Design the long top cover of a linear module 780 mm long. A slider runs under and around it for the whole stroke. Heights are from the module's underside, widths from its centre line.
- It rests on a bearing seat at each end, top face at 72.8 mm. The seats have M3 threads 27 mm off centre, 8 mm from the motor end and 7 mm from the front end.
- The slider has a deck at 61 mm, a rib on it from 39 to 44 mm out and 66 mm high, and an ear whose inner face is 58 mm out. A plate bridges the ears at 78 mm.
- The slider's sides pass out above the base's walls, which end at 49 mm.
- A plate closes each end of the module: the motor plate up to 74 mm, the front end plate up to 75 mm. The front one is unscrewed before greasing.
- A hand leaning on it with 20 N at mid-length must not press it onto the slider.
- For greasing it is drawn out forward without removing the slider. 150 a year.

The cover spans 765 mm between its screws and has nothing to rest on between them, so its section must be stiff in itself. A flat strip 2.2 mm thick and 112 mm wide has a second moment of about 100 mm⁴. Slanting the sides and turning the edges down raises it to about 2,000 mm⁴. Under 20 N the middle then drops about 1.3 mm, and 0.2 mm more from its own weight. The lips hang 2 mm above the slider's deck, so they stay clear.

That shape is constant along its length, which suits an extrusion in 6063-T6, sawn, drilled and anodised. It also lets the cover slide out lengthwise under the bridging plate, 3 mm below it. The lips end at 63 mm and leave a 14 mm slot for the slider's sides. At 779 mm long it has 0.5 mm free at each end. The four screws sit in shallow bands 0.5 mm deep.

The part in FreeCAD (millimetres):

```python
"""X cover."""

import math
import FreeCAD as App
import Part
from FreeCAD import Vector

CLEARANCE = {3: 3.4, 4: 4.5, 5: 5.5, 6: 6.6}  # ISO 273, medium
BRUSHED = 0.3  # broken edge of long covers and trays


def both(size, about=0):
    return about - size, about + size


def mirrored(half):
    """A symmetric outline from its right half."""
    return [*half, *[(-a, *rest) for a, *rest in half[::-1]]]


cover_top, cover_t, cover_half, cover_screws = 75, 2.2, 56, 27
seat_top = cover_top - cover_t
COVER_ENDS = (8, 7)  # cover screws from the motor end and from the far end
COVER_GAP = 0.5  # at each end, so that a cover can be tilted and drawn out for greasing
roof = [(cover_half, 66), (41, cover_top)]
outline = [(40.5, seat_top, 3), (54, 64.8, 1), (54, 63, 0.5), (cover_half, 63, 0.5), (*roof[0], 3), (*roof[1], 5),
           (32.5, cover_top), (32, cover_top - 0.5), (22.5, cover_top - 0.5), (22, cover_top)]
cover_face = cover_top - 0.5
length = 780


def sketch(corners, x):
    """A closed outline; a corner's third number is its radius."""
    points = [Vector(x, corner[0], corner[1]) for corner in corners]
    arcs = []
    for i, corner in enumerate(corners):
        p = points[i]
        if len(corner) < 3:
            arcs.append((p, None, p))
            continue
        radius = corner[2]
        u = (points[i - 1] - p).normalize()
        v = (points[(i + 1) % len(points)] - p).normalize()
        half_angle = u.getAngle(v) / 2
        setback = radius / math.tan(half_angle)
        middle = (u + v).normalize() * (radius / math.sin(half_angle) - radius)
        arcs.append((p + u * setback, p + middle, p + v * setback))
    edges = []
    for i, (start, middle, end) in enumerate(arcs):
        edges.append(Part.LineSegment(arcs[i - 1][2], start).toShape())
        if middle is not None:
            edges.append(Part.Arc(start, middle, end).toShape())
    return Part.Face(Part.Wire(edges))


cover = sketch(mirrored(outline), COVER_GAP).extrude(Vector(length - 2 * COVER_GAP, 0, 0))
ends = (COVER_GAP, length - COVER_GAP)
cover = cover.makeChamfer(BRUSHED, [e for e in cover.Edges if any(abs(e.CenterOfMass.x - x) < 1e-3 for x in ends)])

# cover screws
holes = [Part.makeCylinder(CLEARANCE[3] / 2, cover_t, Vector(x, y, cover_face), Vector(0, 0, -1))
         for x in (COVER_ENDS[0], length - COVER_ENDS[1]) for y in both(cover_screws)]
cover = cover.cut(holes)

result = cover
Part.show(result)
```
